Holds one flight battery on the deck of a cleaning drone; crews swap packs between flights with wet gloves.

- Pack: 225 x 155 x 75 mm, 2.9 kg, all edges rounded 6 mm. It rests on a 5 mm foam pad bonded into this part.
- Deck: four M4 screws at 80 x 90 mm (length by width), centred under the pack, on spacers 2.5 mm high.
- Two straps, 36 mm wide and 1.5 mm thick, run under this part and over the pack, centred 78 mm either side of the middle.
- The pack must drop in from above and not slide: take 3 g sideways, 85 N.
- Beside it, nothing may reach further than 90 mm from the pack's centre line, because a second pack sits there.
- Rain and cleaner; as light as is sensible.
- 300 a year.

A flat floor with upturned edges is sheet-metal work: 1.5 mm 5052-H32, laser-cut, bent four times and powder-coated. This alloy takes the 1.5 mm bend radius without cracking and resists weather.

A lip in the middle of each side leaves 0.5 mm to the pack. The pad and the pack's rounded edge put its flat side 12.5 mm above the tray's underside, so the lips are 14 mm high; lower ones would let the pack ride up. They are 90 mm wide, which keeps the long sides clear of the straps. If one lip takes all 85 N near its top, it sees about 85 x 12.5 / 33.8 = 31 MPa.

Three windows lighten the 222 x 152 mm floor. The 28 mm bars between them carry the four screw holes. The outermost point across is 79.5 mm from the centre line.

The model, in CadQuery:

```python
"""Battery tray."""

import cadquery as cq

CLEAR_M4 = 4.5
WINDOW_R = 12
PACK_SIZE = (225, 155, 75)
TRAY_T, TRAY_BASE, TRAY_BEND_R = 1.5, (222, 152), 1.5
TRAY_LIP_H, TRAY_LIP_W, TRAY_LIP_GAP = 14, 90, 0.5
TRAY_HOLES = [(x, y) for x in (-40, 40) for y in (-45, 45)]
TRAY_WINDOWS = [(0, 0, 52, 116), (-76, 0, 44, 116), (76, 0, 44, 116)]
TRAY_CORNER_R = 6


def rounded(x, y, length, width, radius):
    return (
        cq.Workplane("XY")
        .center(x, y)
        .rect(length, width)
        .extrude(TRAY_T)
        .edges("|Z")
        .fillet(radius)
    )


def tray_floor(hole_d):
    floor = (
        rounded(0, 0, *TRAY_BASE, TRAY_CORNER_R)
        .faces(">Z")
        .workplane(origin=(0, 0, TRAY_T))
        .pushPoints(TRAY_HOLES)
        .hole(hole_d)
    )
    for sizes in TRAY_WINDOWS:
        floor = floor.cut(rounded(*sizes, WINDOW_R))
    return floor


def make_battery_tray():
    outer = TRAY_BEND_R + TRAY_T
    tray = tray_floor(CLEAR_M4)
    for k in range(4):  # a lip on each side locates the pack
        edge = TRAY_BASE[k % 2] / 2
        face = PACK_SIZE[k % 2] / 2 + TRAY_LIP_GAP
        lip = (
            cq.Workplane("XZ")
            .moveTo(edge, 0)
            .lineTo(face + TRAY_T - outer, 0)
            .tangentArcPoint((face + TRAY_T, outer), relative=False)
            .lineTo(face + TRAY_T, TRAY_LIP_H)
            .lineTo(face, TRAY_LIP_H)
            .lineTo(face, TRAY_T + TRAY_BEND_R)
            .tangentArcPoint((face - TRAY_BEND_R, TRAY_T), relative=False)
            .lineTo(edge, TRAY_T)
            .close()
            .extrude(TRAY_LIP_W / 2, both=True)
        )
        tray = tray.union(lip.rotate((0, 0, 0), (0, 0, 1), 90 * k))
    return tray


result = make_battery_tray()
```
